A drone warns its pilot of a low battery with red lamps under its arms. Each lamp needs a window that lets the light down and keeps grass out.

- The window sits in a flat cover 1.2 mm thick, in an opening of 16.2 x 4.4 mm with 1.9 mm corner radii.
- Its outer face must be flush with the cover, since another arm folds past close by.
- It goes in from the inside and must not fall out or be pushed in by a finger once fixed.
- Inside, the arm's channel is 9 mm wide. The lamp board's face is 5.7 mm above the cover's outer face, and its LEDs need about 2 mm of that.
- Outdoor use in dry weather, with knocks on landing.
- 200,000 a year.

Light has to pass and knocks must not crack it, so the lens is polycarbonate, injection moulded.

The body is 16 x 4.2 mm, 0.1 mm clear of the opening all round, and 1.2 mm deep to finish flush. A flange 1.2 mm wider on every side lies on the cover's inner face. It stops the lens from falling out and gives the glue its area against a push from outside. At 6.6 mm across it fits the 9 mm channel.

The flange is 1 mm thick, so a solid lens would be 2.2 mm through the middle, slow to cool and apt to sink. A recess 1 mm deep in the back brings the window down to 1.2 mm. The top of the flange is 3.5 mm below the lamp board, which leaves room for the LEDs.

The part in FreeCAD (millimetres):

```python
"""Lamp lens. Flush in the arm's cover"""

import math
import FreeCAD as App
import Part
from FreeCAD import Vector

WALL = 1.2
DRAFT = 1.0
LAMP_LENS = (16, 4.2)


def tan(degrees):
    return math.tan(math.radians(degrees))


def outline(w, h, r, z, inset=0.0):
    """A rounded rectangle at height z, with its sides moved in by inset."""
    x, y, r = w / 2 - inset, h / 2 - inset, r - inset
    sag = r * (1 - math.sqrt(0.5))
    runs = [
        [(-x, -y + r), (-x + sag, -y + sag), (-x + r, -y)],
        [(x - r, -y), (x - sag, -y + sag), (x, -y + r)],
        [(x, y - r), (x - sag, y - sag), (x - r, y)],
        [(-x + r, y), (-x + sag, y - sag), (-x, y - r)],
    ]
    runs = [[Vector(px, py, z) for px, py in run] for run in runs]
    edges = []
    for k, run in enumerate(runs):
        edges.append(Part.LineSegment(runs[k - 1][-1], run[0]).toShape())
        edges.append(Part.Arc(*run).toShape())
    return Part.Wire(edges)


def prism(w, h, r, z0, z1, lean=DRAFT, inset=0.0):
    """An outline at z0, drawn to z1 with its sides leaning in."""
    end_inset = inset + abs(z1 - z0) * tan(lean)
    return Part.makeLoft([outline(w, h, r, z0, inset), outline(w, h, r, z1, end_inset)], True, True)


lens = prism(*LAMP_LENS, 1.8, WALL, 0)
lens = lens.fuse(prism(*LAMP_LENS, 1.8, WALL, WALL + 1, inset=-1.2)).removeSplitter()
lens = lens.cut(prism(*LAMP_LENS, 1.8, WALL + 1, WALL, 5, 0.9)).removeSplitter()

result = lens
Part.show(result)
```
